The top of a microscope: a cover over the LED, its heat sink and its plug. Heights run from the lamp head's upper face, on which the cover stands; x and y from the light axis, y toward the back.

- The head's outline: sides at x = ±44.4, a half-round front of the same radius, and a back edge at y = 92.6. The cover should continue these faces.
- M3 threads in the head at (±30, 70), driven from above.
- Heat sink: 56 mm across, on the axis, up to 64 mm. It gives off 3 W. Air can enter from the head below.
- The lamp's wires arch to 74 mm; their plug hangs at y = 42.
- The microscope may rise to 144 mm here.
- Fingers must not reach the inside, and the outside must stay under 55 °C in a 40 °C room.
- Wiped with 70% ethanol; 3,000 a year.

Warm air has to leave at the top, so five slots cross the roof over the heat sink. They are 2.4 mm wide, too narrow for a finger, and together open about 390 mm². Whether the outside stays under 55 °C must be measured.

The cover surrounds a lamp and its wiring, which calls for a flame-retardant plastic: PC-ABS V0, injection moulded with 2.5 mm walls, and about 3 mm in the sloping back. It is 88 mm high, so the roof's inside lies 21.5 mm above the heat sink and 11.5 mm above the wires.

The sides lean in by 1.2°, which continues the head and frees the part from the mould. The back slopes in a long arc from y = 92.6 at the foot to about 19 mm at the top. The screws therefore sit in two wells, 6.4 mm wide at the bottom and about 30 mm deep, with a 2 mm floor for each head.

A small rib inside the back takes the gate at its lower end, so no mark shows outside.

The model, in CadQuery:

```python
"""Lamp cover. The lamp head's upper face, the brief's zero height, lies at z = 406."""

import cadquery as cq


def pairs(*places):
    """Each place on the right, and its mirror image on the left."""
    return [(way * x, *rest) for x, *rest in places for way in (1, -1)]


LEAN = 1.2
COVER_Z = 406
TOP_Z = 494
HOOD_R = 45.2
HOOD_Z = 370
COVER_SCREWS = pairs((30, 70))
COVER_WALL = 2.5
COVER_GATE = (0, 84, COVER_Z)  # under a rib that hangs over the hollow of the lamp head
VENTS = [(0, -30), *pairs((12, -26), (24, -13))]


def hood(high, inset=0):
    """The body that lamp head and lamp cover share."""
    r = HOOD_R - inset
    dy, dz = -1.1 * inset, -0.5 * inset
    back = (
        cq.Workplane("YZ")
        .workplane(offset=-60)
        .moveTo(116 + dy, 366 + dz)
        .threePointArc((76 + dy, 430 + dz), (14 + dy, 499 + dz))
        .lineTo(130, 499)
        .lineTo(130, 366)
        .close()
        .extrude(120)
    )
    return (
        cq.Workplane("XY", origin=(0, 0, HOOD_Z))
        .moveTo(r, 125)
        .lineTo(-r, 125)
        .lineTo(-r, 0)
        .threePointArc((0, -r), (r, 0))
        .close()
        .extrude(high - HOOD_Z, taper=LEAN)
        .cut(back)
    )


def rounded_hood(inset=0):
    """The hood with its back and top edges rounded."""
    body = hood(TOP_Z - inset, inset)
    return (
        body.faces("%CYLINDER")
        .add(body.faces(">Z"))
        .edges()
        .filter(lambda e: e.Center().z > 380)
        .fillet(5 - inset)
    )


def posts(z, d, length, draft):
    """Bosses of diameter d at their tips, which grow toward their roots."""
    return (
        cq.Workplane("XY", origin=(0, 0, z))
        .pushPoints(COVER_SCREWS)
        .circle(d / 2)
        .extrude(length, taper=-draft)
    )


gate = (
    cq.Workplane("XY", origin=COVER_GATE)
    .center(0, 7)
    .slot2D(14 + 2.4, 2.4, 90)
    .extrude(20, taper=-0.5)
)

hollow = (
    rounded_hood(COVER_WALL)
    .cut(posts(COVER_Z, 10, 50, 1.0))  # screw wells
    .cut(gate)
)

space = cq.Workplane("XY", origin=(0, 0, COVER_Z)).box(
    120, 260, TOP_Z + 1 - COVER_Z, centered=(True, True, False)
)

screw_holes = (
    cq.Workplane("XY", origin=(0, 0, COVER_Z))
    .pushPoints(COVER_SCREWS)
    .circle(3.4 / 2)
    .extrude(3)
)

cover = (
    rounded_hood()
    .intersect(space)
    .cut(hollow)
    .cut(posts(COVER_Z + 2, 6.4, 50, 0.7))
    .cut(screw_holes)
)

for x, y in VENTS:
    vent = (
        cq.Workplane("XY", origin=(x, (y + 9) / 2, TOP_Z - 3))
        .slot2D(9 - y + 2.4, 2.4, 90)
        .extrude(4, taper=-2)
    )
    cover = cover.cut(vent)

result = cover
```
